- Role: carries the folding barrel of a syringe and guides the sleeve that locks it.
- Datum: the housing's front face; minus is forward.
- Housing: 15 mm bore, 19 mm outside; permanent joint.
- Barrel: 11 mm outside, pivoting at -9, folding at least 90° both ways. Its rim sweeps a sphere of 8.5 mm radius about the pivot. Its window, on one of the two sides it folds toward, ends 9.2 mm ahead of the pivot.
- Two pivot screws: M3 x 0.35, heads 3.8 mm across, seated 8.1 mm from the axis.
- Sleeve: 9.27 mm diameter, sliding through. Its 12.5 mm flange, 1.2 mm thick, rests between +4.8 and +6 under a 25 N spring and moves rearward.
- Behind: another part begins at +6.5.
- Loads: 158 N along the axis at each screw, in opposite directions, or 137 N square to both screw and axis.
- Room: 22 mm diameter.
- Steam at 134 °C; 600 a year.

Barrel and sleeve must share an axis, so one piece carries both. It is turned in low-carbon 304 as a bush, then milled down to two ears. The gap between them is 11.1 mm, 0.05 mm clear of the barrel on each side, and open both ways for folding.

The ears are 17 mm across, 9 mm wide and 11 mm long. The 137 N acts 8 mm from their root and gives less than 50 MPa. Both holes are drilled in line and tapped, with 4.3 mm counterbores that give the screw heads a flat seat.

The floor between the ears lies 8 mm behind the pivot. The rim's 8.5 mm sweep passes because it dips into the 9.3 mm sleeve bore. Folding ends against the 17 mm flange, at 105° or a little more on the window's side. Behind the flange a 14.9 mm spigot, 6 mm long, is brazed into the housing. A 13 mm recess in its end seats the sleeve's flange.

CAD program (FreeCAD, mm):

```python
"""Fork. z runs rearward from the tips of the ears, 12 mm ahead of the housing's front face.

PIVOT_AT and FORK_AT count from the syringe's front end; only their difference matters here.
"""

import FreeCAD as App
import Part
from FreeCAD import Vector

BRAZE_FIT = 0.1
EDGE = 0.3
CHAMBER_D = 9.3
PIVOT_AT = 80
FORK_AT, FORK_D, FORK_FLANGE_L = 77, 17, 1
EAR_L, EAR_W, EAR_GAP = 11, 9, 11.1
FORK_SPIGOT_L = 6
FORK_L = EAR_L + FORK_FLANGE_L + FORK_SPIGOT_L
SCREW_SEAT_D, SCREW_SEAT_AT = 4.3, 8.1
SCREW_D = 3
HEAD_BORE_D = 15
POCKET_D = 13
FLANGE_L = 1.2

X = Vector(1, 0, 0)
Z = Vector(0, 0, 1)

# ears and flange in one; the seam of the round face lies on y, clear of the screw holes
fork = Part.makeCylinder(FORK_D / 2, EAR_L + FORK_FLANGE_L)
fork.rotate(Vector(0, 0, 0), Z, 90)

# the space around and between the ears
ears = Part.makeBox(2 * FORK_D, EAR_W, EAR_L, Vector(-FORK_D, -EAR_W / 2, 0))
ears = ears.cut(Part.makeBox(EAR_GAP, FORK_D, EAR_L, Vector(-EAR_GAP / 2, -FORK_D / 2, 0)))
space = Part.makeBox(2 * FORK_D, 2 * FORK_D, EAR_L, Vector(-FORK_D, -FORK_D, 0))
fork = fork.cut(space.cut(ears))

spigot = Part.makeCylinder(
    (HEAD_BORE_D - BRAZE_FIT) / 2, FORK_SPIGOT_L, Vector(0, 0, FORK_L - FORK_SPIGOT_L)
)
rim = [e for e in spigot.Edges if e.BoundBox.ZMin > FORK_L - EDGE]
fork = fork.fuse(spigot.makeChamfer(EDGE, rim))

# guide for the sleeve, and a seat for its flange
fork = fork.cut(Part.makeCylinder(CHAMBER_D / 2, FORK_L))
fork = fork.cut(Part.makeCylinder(POCKET_D / 2, FLANGE_L, Vector(0, 0, FORK_L - FLANGE_L)))

# screw holes with their seats, through both ears
pivot_z = PIVOT_AT - FORK_AT
fork = fork.cut(Part.makeCylinder(SCREW_D / 2, 2 * FORK_D, Vector(-FORK_D, 0, pivot_z), X))
for side in (1, -1):
    seat = Part.makeCylinder(
        SCREW_SEAT_D / 2, FORK_D, Vector(side * SCREW_SEAT_AT, 0, pivot_z), X * side
    )
    fork = fork.cut(seat)

result = fork
Part.show(result)
```
